Input and output of this transformer may share no metal, and the layer between their windings has to guarantee it: 2.5 kV for one minute, in a coil that runs at up to 130 °C. It goes round the finished primaries, which measure 55.4 x 75.2 mm outside with 8.7 mm corners, between two bobbin cheeks 53.4 mm apart. The secondaries are wound directly on it. The primaries' wire stops 3.5 mm short of each cheek and the secondaries' 6 mm. The path over surfaces from one to the other must be at least 8 mm. Up to 0.8 mm of thickness is free before the coil gets too tight for the core's window. Production is 4,000 coils a year.

I use aramid paper, wound on to 0.5 mm. At 2.5 kV that is 5 kV/mm, several times less than such paper stands, and the heat is no trouble for it. The remaining 0.3 mm stays free for a coil that bows.

The width matters as much as the thickness. The paper runs the full 53.4 mm from cheek to cheek, so no wire can slip past its edge. A discharge would have to creep 3.5 mm to the cheek, 0.5 mm round the paper's edge and 6 mm back, 10 mm in all. It is slit to width and wound with overlap, so there is no open seam.

The part in OpenSCAD (millimetres):

```openscad
// Barrier.

$fn = 96;

CORE_W = 114;
STACK = 57;
LEG = CORE_W / 6;  // outer legs, yokes and windows; the tongue is twice as wide
WINDOW_H = 3 * LEG;
TONGUE_PLAY = 0.4;
STACK_PLAY = 0.8;
END_PLAY = 0.4;
TUBE_WALL = 1.3;
CHEEK = 1.6;
TUBE_R = 1.5;
BORE_W = 2 * LEG + TONGUE_PLAY;
BORE_D = STACK + STACK_PLAY;
CROWN = 0.2;
TUBE_W = BORE_W + 2 * TUBE_WALL;
TUBE_D = BORE_D + 2 * (TUBE_WALL + CROWN);
BOBBIN_H = WINDOW_H - END_PLAY;
TRAVERSE = BOBBIN_H - 2 * CHEEK;
PRIMARY_BUILD = 5 * 0.704;  // layers of 62 turns; the wire over its enamel, IEC 60317
PRIMARY_WRAP = 0.15;
BARRIER = 0.5;

under = PRIMARY_BUILD + PRIMARY_WRAP + PRIMARY_BUILD;  // the build that lies under the barrier
over = under + BARRIER;
height = TRAVERSE;

module coil_outline(build) {
    offset(r = TUBE_R + build)
        square([TUBE_W - 2 * TUBE_R, TUBE_D - 2 * TUBE_R], center = true);
}

linear_extrude(height = height, center = true)
    difference() {
        coil_outline(over);
        coil_outline(under);
    }
```
